- Joins a wheelchair's drive wheel to its last gear, and turns on a fixed axle. Positions run inboard from the face where the wheel seats.
- Bearings: two of 17 × 35 × 10, at 0 to 10 and 38 to 48 mm, with a loose spacer between their outer rings. The axle is 22 mm thick inboard of them.
- Wheel: a 2.5 mm web with a 42 mm bore, held by six M5 screws on a 51 mm circle.
- Gear: seats at 45 mm, with a 42 mm pilot bore 6 mm long and six M5 screws on the same circle.
- A 60 mm shaft seal runs on it between 32 and 40 mm.
- Loads: 680 N radial at 12 mm, 200 N sideways at 280 mm radius, 44 N m of torque.
- Grease inside, rain outside. 20 a year.

Everything here is concentric, so I turn it from 6061 bar and cut the bearing bore, the seat of the seal's sleeve and both pilots in one chucking, the gear's pilot and seat with a grooving tool before parting off.

The seal fixes the body at 60 mm. Bare 6061 has about 95 HB, where rain and grit call for about 45 HRC: under the lip it would groove, then let grease out and water in. So a ready-made stainless wear sleeve for a 60 mm shaft, about 0.3 mm thick, is pressed over the body, covering at least 30 to 42 mm; the same seal runs on it. I take the kind coated with titanium nitride, as a plain one has only about 95 HRB, well short of 45 HRC. It goes on from the wheel's end before the gear is fitted, over a film of sealant that keeps water from creeping beneath it, and its fitting flange is then torn off. One straight bore of 34.98 mm takes both bearings with a light press, which suits outer rings that turn while the load stands still. It ends at a 31 mm lip that stops the inboard bearing and clears the 22 mm axle.

Short spigots centre the neighbours: 41.96 mm for the gear, which needs true running, and 41.8 mm for the wheel. The screws then only clamp. At 25.5 mm radius, 44 N m is about 290 N per screw.

Both screw circles share the same angles. The holes are 17 mm deep with 14 mm of thread, which leaves about 8 mm of solid metal between opposite holes, so grease cannot leak through. Between thread and bearing bore there remain 5.5 mm.

The model, in build123d:

```python
"""Wheel hub. z runs outboard along the axle; the wheel seats at z = 94, so a position in the brief is 94 - z."""

import math
from build123d import *

PITCH = {3: 0.5, 4: 0.7, 5: 0.8, 6: 1, 8: 1.25, 10: 1.5, 12: 1.75, 16: 2}
TIGHT = 0.02
ROOT = 0.8  # the blend at the shoulders of rooted steps; the hub has none
B6003 = (17, 35, 10, 22.8)


def polar(radius, angle, centre=(0, 0)):
    return (centre[0] + radius * math.cos(math.radians(angle)), centre[1] + radius * math.sin(math.radians(angle)))


def ring_of(radius, count, start=0, centre=(0, 0)):
    return [polar(radius, start + 360 * k / count, centre) for k in range(count)]


SEAL = (60, 72, 8)  # its lip runs on a coated wear sleeve, pressed over the hub from z = 52 to 64 at least
GEAR_Z = [(12, 20), (22, 32), (35, 49)]  # faces of the drive's three large gears; the last is the one on this hub
HUB_PILOT, HUB_BOLTS, HUB_FACE = 42, ring_of(25.5, 6), 94
HUB_BEARING_Z = (46, HUB_FACE - B6003[2])
HUB_OUTSIDE = [(HUB_PILOT - 0.04, 43.2, GEAR_Z[2][1]), (SEAL[0], GEAR_Z[2][1], HUB_FACE), (HUB_PILOT - 0.2, HUB_FACE, 96)]
HUB_BORE = [(31, 43.2, HUB_BEARING_Z[0]), (B6003[1] - TIGHT, HUB_BEARING_Z[0], 96)]  # N7, as the outer rings turn


def outline(corners):
    """A face through corners (x, y) or (x, y, radius)."""
    with BuildSketch() as sketch:
        with BuildLine():
            Polyline(*[c[:2] for c in corners], close=True)
        make_face()
        for x, y, *radius in corners:
            if any(radius):
                fillet(sketch.vertices().sort_by_distance((x, y, 0))[0], radius[0])
    face = sketch.sketch.face()
    return face if face.normal_at().Z > 0 else -face


def stepped(steps, edge=0.5, inside=False, rooted=()):
    """The profile (radius, z) of a shaft or bore of steps (diameter, from, to), its corners chamfered; the rooted steps blend into their shoulders."""
    way, points = -1 if inside else 1, []
    for k, (d, start, end) in enumerate(steps):
        for z, other, along in ((start, k - 1, 1), (end, k + 1, -1)):
            rise = way * (d - steps[other][0]) / 2 if 0 <= other < len(steps) else 2 * edge
            size = min(edge, rise) if rise > 0.2 else -ROOT if k in rooted and rise < -1.5 * ROOT else 0
            corner = [(d / 2 - way * size, z), (d / 2, z + along * abs(size))][::along]
            points += [p for p in dict.fromkeys(corner) if p not in points[-1:]]
    return points


def turned(outside, bore=None):
    """A round blank about z from its two profiles."""
    bore = bore or [(0, outside[0][1]), (0, outside[-1][1])]
    with BuildPart() as blank:
        with BuildSketch(Plane.XZ):
            add(outline(outside + bore[::-1]))
        revolve(axis=Axis.Z)
    return blank.part


def drillings(points, d, face, depth, thread=None):
    """Blind holes from a face along z (depth: + up, - down), with the drill's point; a tapped one is d over the length of its thread."""
    way, core = math.copysign(1, depth), d - PITCH[d] if thread else d
    wall = [(d / 2, 0), (d / 2, way * thread), (core / 2, way * thread)] if thread else [(d / 2, 0)]
    hole = turned(wall + [(core / 2, depth)], [(0, 0), (0, depth + way * core * 0.3)])
    return [Pos(x, y, face) * hole for x, y in points]


TAPPED = (17, 14)

with BuildPart() as hub:
    add(turned(stepped(HUB_OUTSIDE), stepped(HUB_BORE, inside=True)))
    add(drillings(HUB_BOLTS, 5, GEAR_Z[2][1], *TAPPED) + drillings(HUB_BOLTS, 5, HUB_FACE, -TAPPED[0], TAPPED[1]), mode=Mode.SUBTRACT)

result = hub.part
```
